A model helicopter's blade grip is tilted through an arm that reaches inward from it to a small mixing lever. Positions count along the blade from the mast's axis: the grip has a flat, 11 mm from the blade's pitch axis, with M3 threads at 27.5 and 34.5 mm, and the lever must pivot at 3 mm on an M3 screw that reaches 5.5 mm into the arm's outer face. The rotor hub's side lies 8 mm from the pitch axis and must stay clear. With the servos at stall the lever pushes up or down with as much as 98 N; 600 a year.

The arm is a short cantilever from two screws, so I mill it from flat 6061 bar, 6 mm thick. That thickness takes the whole 5.5 mm of the pivot screw, whose end stays 0.5 mm inside the arm and can't touch the hub. The back is flat and lies on the grip's flat, 3 mm clear of the hub's side.

The outline tapers from 8.6 mm at the outer screw to 6.8 mm at the pivot. The weakest section is at the inner screw: 98 N x 24.5 mm = 2.4 N m on 8.2 mm of height, less a 3.3 mm hole, gives 38 MPa in bending. The two screws, 7 mm apart, then hold about 440 N at the inner one and 340 N at the outer.

The pivot's hole is tapped right through, so it needs no nut on the hub's side.

The part in OpenSCAD (millimetres):

```openscad
// Pitch arm.

$fn = 96;

CLEAR_3 = 3.3;
PITCH_ARM_T = 6;
PITCH_ARM_BOLTS = [27.5, 34.5];
MIXER_X = 3;
eps = 0.01;

// A hub at the origin with an arm that tapers to a round tip [x, y, radius].
module arm(hub_r, tip) {
    hull() {
        circle(hub_r);
        translate([tip[0], tip[1]])
            circle(tip[2]);
    }
}

// A plain hole up along z from the point at.
module hole(d, at, depth) {
    translate(at)
        translate([0, 0, -eps])
            cylinder(d = d, h = depth + 2 * eps);
}

difference() {
    translate([PITCH_ARM_BOLTS[1], 0, 0])
        linear_extrude(PITCH_ARM_T)
            arm(4.3, [MIXER_X - PITCH_ARM_BOLTS[1], 0, 3.4]);
    hole(3, [MIXER_X, 0, 0], PITCH_ARM_T);
    for (x = PITCH_ARM_BOLTS)
        hole(CLEAR_3, [x, 0, 0], PITCH_ARM_T);
}
```
